Needed: 3,000 a year of a plug that closes the top of a high-pressure oil chamber and carries the seal for a plunger. The cylinder works upright, ram below. Distances are downward from the aluminium floor above the plug.

- The floor is flat to 59 mm across, with a 16 mm hole for the plunger.
- The barrel's 50 mm bore ends 2.3 mm below the floor, inside a 63 mm recess.
- The ram's top face rests against the plug 12 mm below the floor. It touches out to 47.7 mm and has an 18 mm well.
- The plunger, 16 mm, comes down through the plug. Its lip seal is 16 × 24 × 5 mm.
- At rest the plunger is withdrawn. Oil must then flow in and bubbles must rise out through the plug.
- Oil reaches 234 bar, 391 in a fault, and thrusts the plug and its lip seal upward with 41 or 69 kN together. None may leak past the bore.

Since the floor backs the plug, it needs no strength in bending, only a good bearing face. I turn it from S355 bar and leave it bare, as it lies in oil. A 58 mm rim, 2 mm thick, widens the bearing area to about 2,150 mm². The lip seal passes 10 of the 69 kN straight to the floor, so the plug's 59 kN presses the aluminium at 27 MPa. The rim also stops the plug from following the ram down, with 0.3 mm of play.

The lip seal drops whole into a 24 mm recess, open at the top, and the floor holds it in. Round the outside, one groove takes a 2.5 mm O-ring with a PTFE back-up ring above it, because 391 bar would push rubber into the gap.

The lower face is a cone, 42 mm narrowing to 18, that leads bubbles up to the bore. A slot 5 mm wide and 0.5 deep lets them in past the resting ram.

CAD program (FreeCAD, mm):

```python
"""Seal housing, the plug. z = 0 is its lower face, 12 mm below the floor, and z points up."""

import FreeCAD as App
import Part
from FreeCAD import Vector

FIT = 0.04  # comes off the plug's diameter, so that it slides into the 50 mm bore
EDGE = 0.5
O_WIDE = 3.15
O_DEEP = 2
OIL_BORE = 50
WELL_D = 18
HOUSING_L = 12
HOUSING_RIM_D = 58
HOUSING_RIM = 2
HOUSING_GROOVE, BACKUP_T = 1.5, 1.4
ROOF_D, ROOF_H, VENT_W, VENT_DEEP = 42, 4.5, 5, 0.5  # slot and cone lead bubbles up to the plug's bore
CUP_SEAL_D, CUP_SEAL_W = 24, 5.5


def turned(*points):
    """A half section of (diameter, z), revolved."""
    half = [Vector(d / 2, 0, z) for d, z in points]
    face = Part.Face(Part.makePolygon(half + half[:1]))
    return face.revolve(Vector(0, 0, 0), Vector(0, 0, 1), 360)


spigot_d = OIL_BORE - FIT
groove_d = OIL_BORE - 2 * O_DEEP
groove_top = HOUSING_GROOVE + O_WIDE + BACKUP_T

housing = turned(
    (WELL_D, ROOF_H),
    (ROOF_D, 0),
    (spigot_d - 2 * EDGE, 0),
    (spigot_d, EDGE),
    (spigot_d, HOUSING_GROOVE),
    (groove_d, HOUSING_GROOVE),
    (groove_d, groove_top),
    (spigot_d, groove_top),
    (spigot_d, HOUSING_L - HOUSING_RIM),
    (HOUSING_RIM_D, HOUSING_L - HOUSING_RIM),
    (HOUSING_RIM_D, HOUSING_L),
    (CUP_SEAL_D + 2 * EDGE, HOUSING_L),
    (CUP_SEAL_D, HOUSING_L - EDGE),
    (CUP_SEAL_D, HOUSING_L - CUP_SEAL_W),
    (WELL_D, HOUSING_L - CUP_SEAL_W),
)
vent = Part.makeBox(OIL_BORE, VENT_W, 2 * VENT_DEEP,
                    Vector(-OIL_BORE / 2, -VENT_W / 2, -VENT_DEEP))
housing = housing.cut(vent)

result = housing
Part.show(result)
```
